Our robot's mast is a ladder of two aluminium columns, and I want the crossbar for it. Nine are used per robot, so 9,000 a year. The datum is the bar's middle.

Each end is welded to an aluminium plate, 5 mm thick and 40 mm wide, and the columns' inner faces are 676 mm apart over these plates. A tray hangs behind the bar. Its two hooks grip a 40 x 40 mm outline at 224 mm to each side. Its sheet front wall must lie flat on the bar's rear face, held by two M6 screws at half height, 175 mm to each side. The screws come from behind, and nobody can reach inside or in front.

The tray weighs about 7 kg and a full tote 30 kg. The tote's centre is 290 mm behind the bar's middle, so the bar is mainly twisted. The tray's tail, 570 mm back, should sag by no more than 1.5 mm from this.

Twist decides the section. Tote and tray put about 105 N m on the bar, half to each end. A closed box of 40 x 40 mm with a 3.5 mm wall, its grooves counted, turns 0.0017 rad between hook and column, which lowers the tray's tail by about 1 mm. An open channel of the same wall would twist about eighty times as far.

At 9,000 a year a die pays, so the box is extruded in 6063, which welds to the end plates, and sawn to 666 mm.

The screws need threads in a wall that can be reached from one side only, so two 9 mm holes take M6 rivet nuts. Their heads would hold the tray off. A groove 15 mm wide and 1.5 mm deep lets them lie flush with the face.

All four faces have the groove, so the bar can be drilled whichever way up it lies. The wall follows the groove inside and stays 3.5 mm thick.

The model, in build123d:

```python
"""Rung."""

import math
from build123d import *

def both(half):
    return (-half, half)


def grid(us, vs):
    return [(u, v) for u in us for v in vs]


RIVET_NUT = {4: (6, 10), 5: (7, 12), 6: (9, 14), 8: (11, 16)}  # hole, length
COLUMN_X = 338
RUNG = 40
RUNG_GROOVE = 1.5
RUNG_PLATE_T = 5
RUNG_HALF = COLUMN_X - RUNG_PLATE_T
TRAY_SCREW_X = 175
UNIT = {"x": Vector(1, 0, 0), "y": Vector(0, 1, 0), "z": Vector(0, 0, 1)}
CUT = Mode.SUBTRACT


def point(axis, level, u, v):
    return Vector({"x": (level, u, v), "y": (u, level, v), "z": (u, v, level)}[axis])


def across(axis, level):
    return {"x": Plane.YZ.offset(level), "y": Plane.XZ.offset(-level), "z": Plane.XY.offset(level)}[axis]


def outline(corners):
    """A sketch through corners (u, v) or (u, v, radius)."""
    with BuildSketch(mode=Mode.PRIVATE) as sketch:
        Polygon(*[c[:2] for c in corners], align=None)
        for radius in sorted({c[2] for c in corners if len(c) > 2 and c[2]}):
            spots = [c[:2] for c in corners if c[2:] == (radius,)]
            fillet([v for v in sketch.vertices() if any(math.dist((v.X, v.Y), s) < 1e-4 for s in spots)], radius)
    return sketch.sketch


def prism(axis, reach, shape, mode=Mode.ADD):
    sketch = outline(shape) if isinstance(shape, list) else shape
    return extrude(across(axis, min(reach)) * sketch, amount=abs(reach[1] - reach[0]), dir=UNIT[axis], mode=mode)


def rods(axis, reach, points, diameter, mode=Mode.ADD):
    with Locations(*[Plane(point(axis, sum(reach) / 2, *p), z_dir=UNIT[axis]) for p in points]):
        Cylinder(diameter / 2, abs(reach[1] - reach[0]), mode=mode)


def holes(axis, reach, points, diameter):
    rods(axis, reach, points, diameter, CUT)


def rung_section(inset):
    """A square with a groove in each face; with inset, its hollow."""
    half, groove = RUNG / 2 - inset, 7.5 + inset
    face = [(half, -groove, 0.6), (half - RUNG_GROOVE, -groove, 0.6), (half - RUNG_GROOVE, groove, 0.6), (half, groove, 0.6), (half, half, 1 if inset else 2.5)]
    return [((complex(u, v) * 1j ** k).real, (complex(u, v) * 1j ** k).imag, r) for k in range(4) for u, v, r in face]


with BuildPart() as part:
    prism("x", both(RUNG_HALF), rung_section(0))
    prism("x", both(RUNG_HALF), rung_section(3.5), CUT)
    holes("y", (-RUNG / 2, 0), grid(both(TRAY_SCREW_X), [0]), RIVET_NUT[6][0])

result = part.part
```
